Each arm of a 31 kg hexacopter starts between two flat hub plates, 3 mm thick and 36 mm apart, and this part must hold the arm's 30 mm tube midway between them against 170 N of upward thrust, 800 mm from the hub's centre. Measured from that centre, both plates have 14 mm holes on the arm's axis at 110 and 134 mm and 4.5 mm holes at 103 and 143 mm, 18.5 mm to each side, for M4 screws that enter up to 7 mm from above and 10 mm from below; the tube starts at 98 mm, has a 3.1 mm hole in one side at 143 mm, and passes its leads inward. A sleeve with an opening of 49 x 32.8 mm slips over the part's outer end at 150 mm, and 900 parts are needed a year.

The thrust's moment about the middle of the 14 mm holes is 170 N x 0.678 m = 115 N m. Plates 39 mm apart, centre to centre, take it as a couple of 3 kN. Screws in clearance holes would slip under that, so two 13.94 mm bosses, 2.8 mm high, stand in each plate and carry the shear, bearing on the plate with about 46 MPa.

The block is milled from 6061 bar, and its body, 54 x 46 x 36 mm, fills the gap between the plates. Its bore is 30.1 mm, which leaves room for epoxy. A 2 mm lip bored to 27 mm stops the tube and lets the leads through. One M3 screw from the side locks the tube.

The M4 holes keep about 2.6 mm of wall to the bore. Between them, a 26 x 24 mm window in each side takes out about 30 g in all. A 3 mm nose, 46 x 32.4 mm, centres the sleeve in height.

The part in build123d (millimetres):

```python
"""Root block."""

from build123d import *

ARM_D = 30
ARM_WALL = 1.5
LEAD_IN = 0.5  # the chamfer on the end of a boss
PITCH = {2.5: 0.45, 3: 0.5, 4: 0.7, 5: 0.8, 6: 1.0}
HUB_HALF = 18
BLOCK_IN, BLOCK_OUT, BLOCK_W, BLOCK_NOSE, BLOCK_LIP = 96, 150, 46, 3, 2
BLOCK_SCREWS = [(r, v) for r in (103, 143) for v in (-18.5, 18.5)]
BLOCK_WINDOW, BLOCK_LOCK_R = (26, 24), 143
BOSS_RS, BOSS_D, BOSS_H, BOSS_PLAY = (110, 134), 14, 2.8, 0.06  # two bosses in each plate take the 3 kN that the arm shears it with
BLOCK_GRIPS = (7, 10)  # how far the screws go in from above and from below
BLOCK_BORE = ARM_D + 0.1  # with room for the epoxy
ROOT_ROWS = [(BLOCK_OUT, 52, 35.8, 3), (200, 50, 34.8, 3), (280, 33.2, 33.2, 16)]  # radius, width, height, corner
ROOT_WALL = 1.5
FOLD_R = 410
SLEEVE_R = 18
TUBE_STOP = 14
MIN = Align.MIN
MID = Align.CENTER
UP = (0, 0, 1)
DOWN = (0, 0, -1)
RIGHT = (1, 0, 0)
LEFT = (-1, 0, 0)
SIDES = (-1, 1)
INNER_TUBE = (BLOCK_IN + BLOCK_LIP, FOLD_R - TUBE_STOP)
BOSSES = [(r, 0) for r in BOSS_RS]


def at(x, y, z, way=UP, x_way=None):
    """A place whose z points that way."""
    return Location(Plane(origin=(x, y, z), z_dir=way, x_dir=x_way))


def drilling(d, depth, places):
    """Flat-bottomed holes, each sunk against its place's z."""
    return [place * Solid.make_cylinder(d / 2, depth, Plane.XY.offset(-depth)) for place in places]


def tapping(d, grip, places):
    """Blind tapped holes for screws that go in so far: the thread runs on, and the tap drill further."""
    thread = grip + 2 * PITCH[d]
    return drilling(d, thread, places) + drilling(d - PITCH[d], thread + 2 * PITCH[d], places)


def pilot(d, length):
    """A round boss on z = 0, with a lead-in."""
    return revolved([(0, 0), (d / 2, 0), (d / 2, length - LEAD_IN), (d / 2 - LEAD_IN, length), (0, length)])


def spots(points, z, way=UP):
    return [at(x, y, z, way) for x, y in points]


def revolved(points):
    """A turned body from (radius, z) corners."""
    with BuildPart() as body:
        with BuildSketch(Plane.XZ):
            Polygon(*points, align=None)
        revolve(axis=Axis.Z)
    return body.part


def lock_places(xs, radius=SLEEVE_R):
    return [at(x, side * radius, 0, (0, side, 0)) for x in xs for side in SIDES]


def bore_along_x(d, x0, x1, lead=0.0):
    """A bore from its mouth at x0 to x1, with a lead-in."""
    deep = abs(x1 - x0)
    mouth = [(d / 2 + lead, 0), (d / 2, -lead)] if lead else [(d / 2, 0)]
    return at(x0, 0, 0, RIGHT if x0 > x1 else LEFT) * revolved([(0, 0), *mouth, (d / 2, -deep), (0, -deep)])


def oblong(w, h, r, x=0.0, y=0.0):
    with BuildSketch() as outline:
        with Locations((x, y)):
            RectangleRounded(w, h, r)
    return outline.sketch


with BuildPart() as block:
    with Locations((BLOCK_IN, 0, 0)):
        Box(BLOCK_OUT - BLOCK_IN, BLOCK_W, 2 * HUB_HALF, align=(MIN, MID, MID))
    extrude(Plane.YZ.offset(BLOCK_OUT) * oblong(BLOCK_W, ROOT_ROWS[0][2] - 2 * ROOT_WALL - 0.4, 3), BLOCK_NOSE)
    add(bore_along_x(BLOCK_BORE, BLOCK_OUT + BLOCK_NOSE, INNER_TUBE[0], 0.4), mode=Mode.SUBTRACT)
    add(bore_along_x(ARM_D - 2 * ARM_WALL, INNER_TUBE[0], BLOCK_IN), mode=Mode.SUBTRACT)
    extrude(Plane.XZ * oblong(*BLOCK_WINDOW, 6, (BLOCK_IN + BLOCK_OUT) / 2), BLOCK_W, both=True, mode=Mode.SUBTRACT)
    with Locations(*spots(BOSSES, HUB_HALF), *spots(BOSSES, -HUB_HALF, DOWN)):
        add(pilot(BOSS_D - BOSS_PLAY, BOSS_H))
    add(tapping(4, BLOCK_GRIPS[0], spots(BLOCK_SCREWS, HUB_HALF)) + tapping(4, BLOCK_GRIPS[1], spots(BLOCK_SCREWS, -HUB_HALF, DOWN)), mode=Mode.SUBTRACT)
    add(drilling(3, 10, lock_places([BLOCK_LOCK_R], BLOCK_W / 2)[:1]), mode=Mode.SUBTRACT)

result = block.part
```
